- The turning top of an outrunner motor: it joins a magnet ring to shaft and propeller. Heights in mm from the top of the motor's base flange, 5 above its mounting face.
- Magnet ring: bore 66.5, outside 69, top edge at 12; glued on and centred by the bell. The magnets inside it reach up to 10.5.
- Shaft: 8.03 across between 13.5 and 18.4, with a head 10 across and 1.5 thick above that. The bell's underside rests on the upper bearing's inner ring, 10.6 across, at 13.
- Propeller: hub 25 across, lies at height 20; four M3 screws on a 16 mm circle reach 5.5 below that face.
- Copper coils stand still beneath, up to 12.6 high and out to radius 30. They need cooling air.
- Peak torque 2 N m, up to 5,500 rpm; 60 N of lift from propeller to shaft head.
- Outdoors. 360 a year.

Everything that must run true is turned in one chucking: hub, rim, ring spigot and shaft bore. Recess, windows and threads follow on the mill. 6061-T6 keeps the spinning mass low, and anodising guards it outdoors.

The hub is 26 mm across and takes the lift straight into the shaft's head, in a recess 1.6 mm deep. Its four M3 threads run through 6 mm of metal. Below, a 10.4 mm boss touches only the bearing's inner ring.

Eight spokes, 2.6 mm wide and 2 mm thick, leave open windows for the coils' air. They carry torque, not lift. Taken as cantilevers, each has 7.9 N x 16.7 mm / 2.25 mm3 = 59 MPa at peak, about a fifth of yield. Corners have a 1.7 mm radius.

The web clears the coils by 1.4 mm. A spigot 1.3 mm deep centres the magnet ring with 0.06 mm of play for glue.

CAD program (build123d, mm):

```python
"""Motor bell."""

import math
from build123d import *

BASE_TUBE_H = 13
RING_BORE = 66.5
BELL_D, BELL_BORE, BELL_SPIGOT = 70, 64, 1.3
BELL_RIM_Z, BELL_WEB_Z, BELL_TOP_Z, BELL_HUB_Z = 12, 14, 16, 20
BELL_HUB_D, BELL_BOSS_D, BELL_LEAD_IN = 26, 10.4, 0.3
SPOKES, SPOKE_W, SPOKE_ROOT_R, SPOKE_FILLET = 8, 2.6, 15, 1.7
SHAFT_D = 8
SHAFT_HEAD_D = 10
SHAFT_HEAD = 1.5
SHAFT_SEAT_Z = BELL_HUB_Z - SHAFT_HEAD - 0.1  # underside of its head
PROP_PCD = 16
UP = (Align.CENTER, Align.CENTER, Align.MIN)
CUT = Mode.SUBTRACT


def polar(r, angle):
    return r * math.cos(math.radians(angle)), r * math.sin(math.radians(angle))


def circle_of(d, count=4, start=45):
    return [polar(d / 2, start + 360 * k / count) for k in range(count)]


def rounded(points, radius=0, plane=Plane.XY):
    with BuildSketch(plane) as outline:
        Polygon(*points, align=None)
        if radius:
            fillet(outline.vertices(), radius)
    return outline.sketch


def turned(profile):
    """The solid that a profile of (radius, z) gives about z."""
    with BuildPart() as solid:
        revolve(rounded(profile, plane=Plane.XZ), Axis.Z)
    return solid.part


def bore(places, d, depth):
    """Holes that run from each place along its z."""
    with Locations(*places):
        Cylinder(d / 2, depth, align=UP, mode=CUT)


def bell_window(inset=0):
    """One opening between two spokes, symmetric about x."""
    with BuildSketch() as window:
        Circle(BELL_BORE / 2 - 0.3 - inset)
        Circle(SPOKE_ROOT_R + inset, mode=CUT)
        apex = (SPOKE_W / 2 + inset) / math.sin(math.pi / SPOKES)
        Polygon((apex, 0), *[(apex + x, y) for x, y in (polar(BELL_D, -180 / SPOKES), polar(BELL_D, 180 / SPOKES))], align=None, mode=Mode.INTERSECT)
        if inset < SPOKE_FILLET:
            fillet(window.vertices(), SPOKE_FILLET - inset)
    return window.sketch


def bell_profile():
    """From the bore on top, out over the rim and back underneath."""
    hole, seat, rim, spigot = SHAFT_D / 2, SHAFT_HEAD_D / 2 + 0.1, BELL_D / 2, RING_BORE / 2 - 0.03
    return [(hole + BELL_LEAD_IN, SHAFT_SEAT_Z), (seat, SHAFT_SEAT_Z), (seat, BELL_HUB_Z), (BELL_HUB_D / 2, BELL_HUB_Z), (BELL_HUB_D / 2, BELL_TOP_Z),
            (rim - 0.8, BELL_TOP_Z), (rim, BELL_TOP_Z - 0.8), (rim, BELL_RIM_Z), (spigot, BELL_RIM_Z), (spigot, BELL_RIM_Z - BELL_SPIGOT), (BELL_BORE / 2, BELL_RIM_Z - BELL_SPIGOT),
            (BELL_BORE / 2, BELL_WEB_Z), (BELL_BOSS_D / 2, BELL_WEB_Z), (BELL_BOSS_D / 2, BASE_TUBE_H), (hole, BASE_TUBE_H), (hole, SHAFT_SEAT_Z - BELL_LEAD_IN)]


with BuildPart() as bell:
    add(turned(bell_profile()))
    for k in range(SPOKES):
        extrude(Pos(0, 0, BELL_WEB_Z) * Rot(0, 0, 360 * (k + 0.5) / SPOKES) * bell_window(), BELL_TOP_Z - BELL_WEB_Z, dir=(0, 0, 1), mode=CUT)
    bore([Pos(x, y, BELL_WEB_Z) for x, y in circle_of(PROP_PCD)], 3, 6)

result = bell.part
```
